Inside a throwable robot, a battery pack of 132.5 x 80 mm lies in a bay on foam. Design what holds it down and carries the main circuit board above it.

Measure from the pack's centre, x along its length. The supports are level with each other and have M2.5 threads at (±59.5, ±48.5) and (0, ±46.25). The two middle ones are pillars of only 8 x 6 mm. The pack's top lies 2 mm below the supports, and a foam pad of 120 x 72 mm, 3 mm thick when free, goes between. Beside the corner supports the hull's walls are 126 mm apart. Just above the level of the supports, motors and their holders reach in to y -42 and y 47.7 between the middle and corner supports, and to y 49.7 at x 0.

The board needs six M3 standoffs at (±55.5, -17.5), (12.3, -17.5), (±55.5, 33.5) and (0, 33.5). Its underside lies 6 mm above the supports.

When the robot lands on its back from 3 m, the pack pushes up with 1400 N, spread over the pad's 72 mm width. The space is dry. Keep it light; 300 a year.

This is a flat plate bent upward between two rows of screws about 95 mm apart. I laser cut it from 3 mm 6061-T6, which leaves 3 mm of air under the board. The holes are then drilled and reamed in a jig, so that self-clinching standoffs fit their 4.2 mm holes.

Two windows of 30 x 60 mm save about 28 g. They leave a 38 mm beam between the middle screws and a 13.5 mm beam between each outer pair. The weakest row is at y -17.5, where three standoff holes leave 52 mm of width. There the moment is about 17.7 N m and the section modulus 52 x 3² / 6 = 78 mm³, so the stress is about 227 MPa, against a yield of 240.

Ears reach out to the six screws: 7 mm wide at the corners and 10 mm in the middle. The middle ears are the weak spot and may take a slight set in a landing from full height.

CAD program (FreeCAD, mm):

```python
"""Tray. Presses the battery onto its pads, and carries the main board."""

import math

import FreeCAD as App
import Part
from FreeCAD import Vector

SIDES = (1, -1)  # left, right
CLEAR = {2: 2.4, 2.5: 2.9, 3: 3.4, 4: 4.5}
PACK_W = 80
BUMPER = (36, 14, 3)
PACK_PLAY = 0.25
BAY_Y = PACK_W / 2 + PACK_PLAY + BUMPER[2]
PILLAR = (8, 6)
PILLARS = [(0, s * (BAY_Y + PILLAR[1] / 2)) for s in SIDES]
TRAY_SCREWS = [(s * 59.5, t * 48.5) for s in SIDES for t in SIDES] + PILLARS
TRAY_T = 3
TRAY_SIZE = (125, PACK_W)
TRAY_EAR = (7, 3)
TRAY_MIDDLE_EAR, TRAY_WINDOW, TRAY_WINDOW_X = 10, (30, 60, 8), 34  # the windows leave a beam between each pair of screws
BOARD_Y = 12
BOARD_SCREWS = [(x, -29.5) for x in (-55.5, 12.3, 55.5)] + [(x, 21.5) for x in (-55.5, 0, 55.5)]


def both_sides(half):
    """A whole outline from its half at x > 0."""
    return half + [(-p[0], *p[1:]) for p in reversed(half)]


def outline(corners):
    """A face through square (x, y, radius) corners."""
    points = [Vector(x, y, 0) for x, y, r in corners]
    arcs = []
    for i, (x, y, r) in enumerate(corners):
        corner = points[i]
        back = (points[i - 1] - corner).normalize() * r
        ahead = (points[(i + 1) % len(points)] - corner).normalize() * r
        middle = corner + (back + ahead) * (1 - math.sqrt(0.5))
        arcs.append((corner + back, middle, corner + ahead))
    edges = []
    for i, (start, middle, end) in enumerate(arcs):
        edges.append(Part.LineSegment(arcs[i - 1][2], start).toShape())
        edges.append(Part.Arc(start, middle, end).toShape())
    return Part.Face(Part.Wire(edges))


def window(x):
    """A rounded window through the tray, centred at x."""
    dx, dy, r = TRAY_WINDOW[0] / 2, TRAY_WINDOW[1] / 2, TRAY_WINDOW[2]
    corners = [(x - dx, -dy, r), (x + dx, -dy, r), (x + dx, dy, r), (x - dx, dy, r)]
    return outline(corners).extrude(Vector(0, 0, TRAY_T))


def bores(spots, d, depth):
    """Plain holes, up from z = 0."""
    return [Part.makeCylinder(d / 2, depth, Vector(x, y, 0)) for x, y in spots]


STANDOFF_HOLE = 4.2

w, h, (ear, beyond) = TRAY_SIZE[0] / 2, TRAY_SIZE[1] / 2, TRAY_EAR
outer, middle = TRAY_SCREWS[0][1] + beyond, PILLARS[0][1] + beyond
quarter = [(w, outer, 1.5), (w - ear, outer, 1.5), (w - ear, h, 3), (TRAY_MIDDLE_EAR / 2, h, 3), (TRAY_MIDDLE_EAR / 2, middle, 1.5)]
tray = outline(both_sides([(x, -y, r) for x, y, r in reversed(quarter)] + quarter)).extrude(Vector(0, 0, TRAY_T))
tray = tray.cut([window(s * TRAY_WINDOW_X) for s in SIDES])
tray = tray.cut(bores(TRAY_SCREWS, CLEAR[2.5], TRAY_T))
tray = tray.cut(bores([(x, y + BOARD_Y) for x, y in BOARD_SCREWS], STANDOFF_HOLE, TRAY_T))

result = tray
Part.show(result)
```
